We need a cover for the back of the robot's left hand, over the controller board. 100 a year, painted, and it will knock against totes.

Take the back face of the palm plate as zero height, and measure along the hand from the plate's wrist edge towards the fingers. M3 threads sit 36 mm either side of the middle, at 17 and 59 mm along. The board is 56 mm wide, lies from 19 to 59 mm along and stands 9 mm high, with leads above it. The knuckle axis is at 87 mm. The plate is about 84 mm wide, and 88 mm from 65 mm along. There the knuckle lugs, also 88 mm across in all, rise from its face at 73 mm to 7 mm high at the axis, and the fingers' tendons and leads run out between them.

On the wrist side a round force sensor, 40 mm across, reaches 4 mm above the face from 0 back to −12 mm. A flat 3.5 × 6 mm cable comes in over it, 10 to 12 mm above the face, and needs a free way in. From −12 mm back the wrist fork stands 6 mm above the face; it is 40 mm across there and 44 mm at −17 mm.

A hundred left-hand covers a year don't justify a mould, so this is sintered in PA12 and painted. Nylon also takes knocks without cracking.

It is a faceted shell with a 1.6 mm wall, 94 mm across at its widest and 19 mm high. Inside there is at least 16 mm over the board's middle, so 7 mm is left above it for leads. The flat top is up to 62 mm wide, so that height lasts across nearly the whole board.

Both ends are open. At the wrist the shell narrows to 54 mm and runs 17 mm past the plate, covering the sensor and the cable's way in. Its lower edge rises there to 7 mm, which clears the sensor by 3 mm and the fork behind it by 1 mm. At the other end it stops 8 mm short of the knuckle axis, with 0.9 mm between its walls and the outer lugs.

Four 10 mm posts reach down to the plate. Each has a 2.5 mm floor under a sunk M3 button screw. The rest of the edge stays 0.3 mm off the plate, so the posts alone set the height.

The part in CadQuery (millimetres):

```python
"""Hand back left, in the arm's frame: height is +x from the plate's face at x = 16, the fingers lie toward -z from its wrist edge at z = -613, and y runs across the hand from its middle."""

import math
import cadquery as cq

CLEARANCE = 3.4
PALM_Z = -613
POST = 10
POST_FLOOR = 2.5
WELL = 6.4
PALM_BACK = 16
HAND_BACK_ROWS = [(-692, 5, [(46.5, -10), (46.5, 25), (30, 33)]), (-650, 5, [(47, -10), (47, 26), (31, 35)]), (-622, 5, [(44, -10), (44, 25), (27, 33)]), (-596, 5, [(27, -10), (27, 25), (16, 32)])]
HAND_BACK_SCREWS = [(y, z) for y in (-36, 36) for z in (-630, -672)]


def both_sides(half):
    """A counterclockwise outline in (x, y), symmetric about y = 0, from its half in (y, x)."""
    return [(x, -y) for y, x in half] + [(x, y) for y, x in reversed(half)]


def round_corner(before, corner, after, radius):
    """The start, middle and end of the arc that rounds a corner."""
    back, on = (before - corner).normalized(), (after - corner).normalized()
    half = back.getAngle(on) / 2
    leg = radius / math.tan(half)
    return corner + back * leg, corner + (back + on).normalized() * (radius / math.sin(half) - radius), corner + on * leg


def inset(points, by):
    """The corners of a counterclockwise outline, moved inward."""
    normals = [cq.Vector(0, 0, 1).cross(b - a).normalized() for a, b in zip(points, points[1:] + points[:1])]
    return [p + (normals[k - 1] + normals[k]) * (by / (1 + normals[k - 1].dot(normals[k]))) for k, p in enumerate(points)]


def section(level, radius, corners, wall):
    points = inset([cq.Vector(x, y, level) for x, y in corners], wall)
    bends = [round_corner(points[k - 1], p, points[(k + 1) % len(points)], radius) for k, p in enumerate(points)]
    edges = []
    for bend, following in zip(bends, bends[1:] + bends[:1]):
        edges.append(cq.Edge.makeThreePointArc(*bend))
        edges.append(cq.Edge.makeLine(bend[-1], following[0]))
    return cq.Wire.assembleEdges(edges)


def faceted(rows, wall=0, ends=(-1, -1)):
    """A body lofted through rows. With wall, the room inside it, whose ends lie so far within the body's."""
    sections = []
    for k, (level, radius, half) in enumerate(rows):
        before, after = rows[max(k - 1, 0)], rows[min(k + 1, len(rows) - 1)]
        lean = sum(math.hypot(*b) - math.hypot(*a) for a, b in zip(before[2], after[2])) / len(half) / (after[0] - before[0])
        shift = ends[0] if k == 0 else -ends[1] if k == len(rows) - 1 else wall * math.tan(math.atan(lean) / 2)
        sections.append(section(level + shift * bool(wall), max(radius - wall, 1), both_sides(half), wall))
    return cq.Workplane(obj=cq.Solid.makeLoft(sections, True))


def make_hand_back():
    below = (
        cq.Workplane("XZ")
        .polyline([(-20, -700), (PALM_BACK + 0.3, -700), (PALM_BACK + 0.3, PALM_Z), (23, PALM_Z + 6), (23, -590), (-20, -590)])
        .close()
        .extrude(60, both=True)
    )
    cover = faceted(HAND_BACK_ROWS).cut(faceted(HAND_BACK_ROWS, 1.6)).cut(below)

    # Pillars from a cover down to the frame, each with a sunk seat for an M3 button screw.
    seats = cq.Workplane("YZ", origin=(PALM_BACK, 0, 0))
    posts = seats.pushPoints(HAND_BACK_SCREWS).circle(POST / 2).extrude(80).intersect(faceted(HAND_BACK_ROWS, 0.8))
    holes = seats.pushPoints(HAND_BACK_SCREWS).circle(CLEARANCE / 2).extrude(POST_FLOOR + 1, both=True)
    wells = seats.workplane(offset=POST_FLOOR).pushPoints(HAND_BACK_SCREWS).circle(WELL / 2).extrude(120)
    return cover.union(posts).cut(holes).cut(wells)


result = make_hand_back()
```
